A sprung pusher that holds a copper contact ring against two fixed contacts in an oil-filled switch.

Datum: the outer face of the guide block.

- Guide: a 6 mm bore, 10 mm long, straight back from the datum. Only 3 mm is free behind it.
- The ring's inner wall, of 17.5 mm radius and 14 mm high, stands 21.8 mm in front of the datum. It moves 3 mm toward the guide when the switch is turned.
- Coil spring between the datum face and the pusher: outside 8.8 mm, inside 6.8 mm, at most 18.5 mm long when the ring is seated. Force 16 N, rising to 24 N.
- The ring must be free to settle sideways and roll.
- Always in oil; carries no working current.
- 900 a year.

What matters is a smooth stem in the guide and a point of contact that lets the ring settle. Both are turned surfaces, so the plunger is turned from free-cutting brass, which runs well against copper in oil.

The stem is 5.9 mm, with 0.1 mm of play in its bore, and also passes through the spring. The head is 10 mm across, wide enough for the 8.8 mm spring and narrower than the ring is high. It is 3.5 mm thick, which leaves the spring 18.3 mm.

The head's face is crowned by 1 mm, a radius of 13 mm. The ring's wall has 17.5 mm, so they touch at the middle and the ring can roll.

The overall length is 30 mm. With the ring seated, 8.2 mm of stem stays in the guide; pushed back 3 mm, the stem shows 1.2 mm behind it, inside the 3 mm allowed.

The part in CadQuery (millimetres):

```python
"""Plunger. Its crowned head, at the origin, presses the ring from inside."""

import cadquery as cq
import math

EDGE = 0.5
PLUNGER_D, PLUNGER_L = 6, 30
PLUNGER_HEAD_D, PLUNGER_HEAD, PLUNGER_CROWN = 10, 3.5, 1

r, head = PLUNGER_D / 2 - 0.05, PLUNGER_HEAD_D / 2
crown_r = (head**2 + PLUNGER_CROWN**2) / (2 * PLUNGER_CROWN)
crown_mid = (head / 2, math.sqrt(crown_r**2 - (head / 2) ** 2) - crown_r)

result = (
    cq.Workplane("XZ")
    .moveTo(0, 0)
    .lineTo(0, -PLUNGER_L)
    .lineTo(r - EDGE, -PLUNGER_L)
    .lineTo(r, EDGE - PLUNGER_L)
    .lineTo(r, -PLUNGER_HEAD)
    .lineTo(head, -PLUNGER_HEAD)
    .lineTo(head, -PLUNGER_CROWN)
    .threePointArc(crown_mid, (0, 0))
    .close()
    .revolve(360, (0, 0, 0), (0, 1, 0))
)
```
